Please design the guard that keeps pupils' fingers out of a belt drive on a desktop robot.

Measure from the shoulder axis (y inward, z up) and outward from the steel plate behind the drive. The plate is 3 mm thick, rounded at 24 mm radius about the axis and cut flat at z 22.6, with a square end at y 61.7 that reaches down to z −23.4.

The large pulley has 42 mm flanges and a 20 mm hub. The small one, at y 37.3, is 13 mm across and shifts 1 mm either way. Both end 20.5 mm out. The belt is 12 mm wide, its middle 8 mm out.

A beam's underside runs over the drive at z 23, from y −8 to y 12. The plate offers an M3 thread at y 21.8, z −15.5, and an upright slot of 8.4 × 3.4 mm at y 57, z 0. Motor screw heads stand 1.7 mm proud at (21.8, 15.5) and (52.8, ±15.5).

It comes off often, by sliding outward and then down. It carries no load. 450 a year.

This is a light shell, so ASA printed on its outer face does the job, with 2 mm walls that follow the plate's outline.

The beam leaves little height. The large pulley's flange reaches z 21, and the cover must stop at 22.6 to slide under the beam. A 2 mm roof doesn't fit in between, so the cover is open above the pulley and the beam closes it.

It is 22.4 mm deep. Its floor is thinned by 0.8 mm opposite both hubs, which gives them 0.7 mm of air.

One tab enters the plate's slot and one M3 × 25 screw does the rest, so removal takes a single key. The screw runs through a 7.4 mm post. The belt passes about 1.4 mm from the screw, so the post is cut open on that side.

CAD program (build123d, mm):

```python
"""Belt cover. Held by a tab and by one screw through its post; the beam closes its top.
x runs outward along the shoulder axis, and the steel plate's outer face lies at x = 36."""

import functools
import math
from build123d import *

M3_CLEAR = 3.4
LEAD_IN = 0.5
BEAM = 20
BEAM_Y, BEAM_Z = 2, 33
BEAM_BOTTOM = BEAM_Z - BEAM / 2
BEAM_FRONT = BEAM_Y - BEAM / 2
SLIP = 0.4
BELT_PITCH, BELT_W, BELT_T, PITCH_LINE = 2, 12, 0.8, 0.254
SMALL_TEETH, LARGE_TEETH = 16, 60
MOTOR_Y = 37.3
PULLEY_TRACK = BELT_W + 1
PULLEY_FLANGE = 1
PULLEY_GAP = 0.5
SMALL_FLANGE_D = 13
LARGE_HUB_D = 20
MOTOR_HOLES = 31
MOTOR_FACE_X = 33
TENSION_TRAVEL = 1  # each way, in the plate's slots
COVER_X = 58.4
STEEL_T = 3
SEAM_X = MOTOR_FACE_X + STEEL_T
DRUM_R, SHELL = 24, 2
BOX_HALF = 23.4
BOX_CORNER_R = 4
BOX_END_Y = MOTOR_Y + BOX_HALF + TENSION_TRAVEL
COVER_TOP = BEAM_BOTTOM - SLIP
COVER_POST_D, HUB_RELIEF = 7.4, 0.8
TAB_W, TAB_T, TAB_L = 8, 3, 2.6  # keys the cover to the motor plate
TAB_Y = BOX_END_Y - STEEL_T - (TAB_T + SLIP) / 2
BELT_X = SEAM_X + PULLEY_GAP + PULLEY_FLANGE + PULLEY_TRACK / 2
UP = (Align.CENTER, Align.CENTER, Align.MIN)
COVER_SCREW, *MOTOR_SCREWS = [(MOTOR_Y + a * MOTOR_HOLES / 2, b * MOTOR_HOLES / 2) for a, b in ((-1, -1), (-1, 1), (1, 1), (1, -1))]


def across(x):
    """The plane square to the shoulder axis at x; its own x is the part's y."""
    return Plane.YZ.offset(x)


def span(x0, x1, y0, y1):
    """A rectangle between these limits."""
    return outline([(x0, y0), (x1, y0), (x1, y1), (x0, y1)])


def outline(points):
    """A face bounded by straight lines through the points."""
    face = Face(Wire.make_polygon(points))
    return face if face.normal_at().Z > 0 else Face(Wire.make_polygon(points[::-1]))


@functools.cache
def drum_outline():
    """Side view of the motor plate and the belt cover."""
    with BuildSketch() as side:
        add(span(0, BOX_END_Y, -BOX_HALF, COVER_TOP))
        fillet(side.vertices().group_by(Axis.X)[-1], BOX_CORNER_R)
        Circle(DRUM_R)
        add(span(-DRUM_R, DRUM_R, COVER_TOP, DRUM_R + 1), mode=Mode.SUBTRACT)
    return side.sketch


def tab_section(play):
    return span(TAB_Y - TAB_T / 2 - play, TAB_Y + TAB_T / 2 + play, -TAB_W / 2 - play, TAB_W / 2 + play)


def pulley_radius(teeth):
    return teeth * BELT_PITCH / math.tau - PITCH_LINE


@functools.cache
def belt_loop(beyond):
    """All that the belt encloses, and so much more."""
    large, small = pulley_radius(LARGE_TEETH) + beyond, pulley_radius(SMALL_TEETH) + beyond
    sin = (large - small) / MOTOR_Y
    cos = math.sqrt(1 - sin * sin)
    with BuildSketch() as loop:
        Circle(large)
        with Locations((MOTOR_Y, 0)):
            Circle(small)
        add(outline([(large * sin, -large * cos), (MOTOR_Y + small * sin, -small * cos), (MOTOR_Y + small * sin, small * cos), (large * sin, large * cos)]))
    return loop.sketch


post_y, post_z = COVER_SCREW
half, floor_x = BOX_HALF - SHELL, COVER_X - SHELL
clear_x = BELT_X + PULLEY_TRACK / 2 + PULLEY_FLANGE + 1
post_half, slot_half = COVER_POST_D / 2, M3_CLEAR / 2
side = drum_outline()
with BuildPart() as cover:
    extrude(across(SEAM_X) * side, COVER_X - SEAM_X)
    with BuildSketch(across(SEAM_X)) as room:
        add(span(0, BOX_END_Y - SHELL, -half, COVER_TOP - SHELL))
        fillet(room.vertices().group_by(Axis.X)[-1], BOX_CORNER_R - SHELL)
        with Locations((post_y, post_z)):
            Circle(post_half, mode=Mode.SUBTRACT)
        add(span(post_y - post_half, post_y + post_half, -half, post_z), mode=Mode.SUBTRACT)
        Circle(DRUM_R - SHELL)
        add(span(BEAM_FRONT + 1, -BEAM_FRONT, 0, BEAM_BOTTOM))
    extrude(amount=floor_x - SEAM_X, mode=Mode.SUBTRACT)
    extrude(across(SEAM_X) * belt_loop(BELT_T + 1), clear_x - SEAM_X, mode=Mode.SUBTRACT)
    extrude(across(SEAM_X) * span(post_y - slot_half, post_y + slot_half, post_z, 0), clear_x - SEAM_X, mode=Mode.SUBTRACT)
    with Locations(across(floor_x)):
        Cylinder(LARGE_HUB_D / 2 + 2, HUB_RELIEF, align=UP, mode=Mode.SUBTRACT)
    with Locations(across(floor_x) * Pos(MOTOR_Y, 0)):
        Cylinder(SMALL_FLANGE_D / 2 + 2, HUB_RELIEF, align=UP, mode=Mode.SUBTRACT)
    extrude(across(floor_x) * span(TAB_Y, BOX_END_Y - SHELL, -TAB_W / 2, TAB_W / 2), SEAM_X - floor_x)
    extrude(across(floor_x) * tab_section(0), SEAM_X - TAB_L - floor_x)
    chamfer(cover.edges().group_by(Axis.X)[0], LEAD_IN)
    with Locations(across(SEAM_X) * Pos(post_y, post_z)):
        Cylinder(M3_CLEAR / 2, COVER_X - SEAM_X, align=UP, mode=Mode.SUBTRACT)

result = cover.part
```
